The fixed pole of an oil-filled solenoid must pull a 17.6 mm armature with about 60 N, nearly evenly, while the armature's face moves from 22 to 20 mm, measured from the valve's flange face; there a 1 mm washer on the armature lands on the pole. At the flange the pole centres in a 16 mm bore and covers an O-ring recess of 21.6 mm, and the steel case clamps it from a 41.5 mm counterbore, 5 mm deep. It passes through a 22.1 mm coil bobbin, lets a 7.5 mm push rod and oil through, and is laser-welded to a non-magnetic ring of 18 mm bore and 21.9 mm outside, on a cone from 20.7 mm outside to 22.2 mm inside. Wrong piping can bring 210 bar; yearly need is 3,000.

This part conducts flux, bears pressure and is welded, so it is turned from S235; a leaded free-cutting steel would risk cracks in the weld.

A flat pole would pull far harder as the armature closes in. Here the pole face lies at 19 mm inside a rim 3.2 mm high with an 18 mm bore. The armature enters it with 0.2 mm a side, and the rim's outside cones down to 0.3 mm at the tip, which evens the pull. The same cone is the weld seam.

Behind the cone the rim's wall is 1.95 mm. At 210 bar its hoop stress is 21 x (10.95² + 9²) / (10.95² - 9²) = 108 MPa.

The 5 mm disc takes the flux to the case through π x 21.9 x 5 = 344 mm², more than the shank's 320 mm². The 8.5 mm bore leaves 0.5 mm round the rod for oil.

The part in CadQuery (millimetres):

```python
"""Pole core."""

import cadquery as cq

EDGE = 0.5
SPIGOT_D = 16
SPIGOT_L = 5
YOKE_D = 41.5
YOKE_T = 5
TUBE_D = 22
TUBE_BORE = 18
TUBE_PLAY = 0.1
POLE_FACE = 19
POLE_RIM = 3.2
RIM_TIP = 0.3
RIM_FOOT = 0.2
SCARF = 1.5
ROD_BORE = 8.5
RIM_END = POLE_FACE + POLE_RIM


def steps(z, *rows):
    """Outline of stepped cylinders from z, a row (diameter, up to) each."""
    points = []
    for d, end in rows:
        points += [(d / 2, z), (d / 2, end)]
        z = end
    return points


def scarf(tip, way):
    """Outline of a coned seam of the gap ring, from the outside in to its tip."""
    r, foot = (TUBE_D - TUBE_PLAY) / 2, tip - way * SCARF
    return [(r, foot), (r - RIM_FOOT, foot), (TUBE_BORE / 2 + RIM_TIP, tip)]


CORE_OUT = [
    (SPIGOT_D / 2 - EDGE, -SPIGOT_L),
    *steps(EDGE - SPIGOT_L, (SPIGOT_D - TUBE_PLAY, 0), (YOKE_D - TUBE_PLAY, YOKE_T)),
    ((TUBE_D - TUBE_PLAY) / 2, YOKE_T),
    *scarf(RIM_END, 1),
]
CORE_IN = steps(-SPIGOT_L, (ROD_BORE, POLE_FACE), (TUBE_BORE, RIM_END))

result = (
    cq.Workplane("XZ")
    .polyline([*CORE_OUT, *reversed(CORE_IN)])
    .close()
    .revolve(360, (0, 0, 0), (0, 1, 0))
)
```
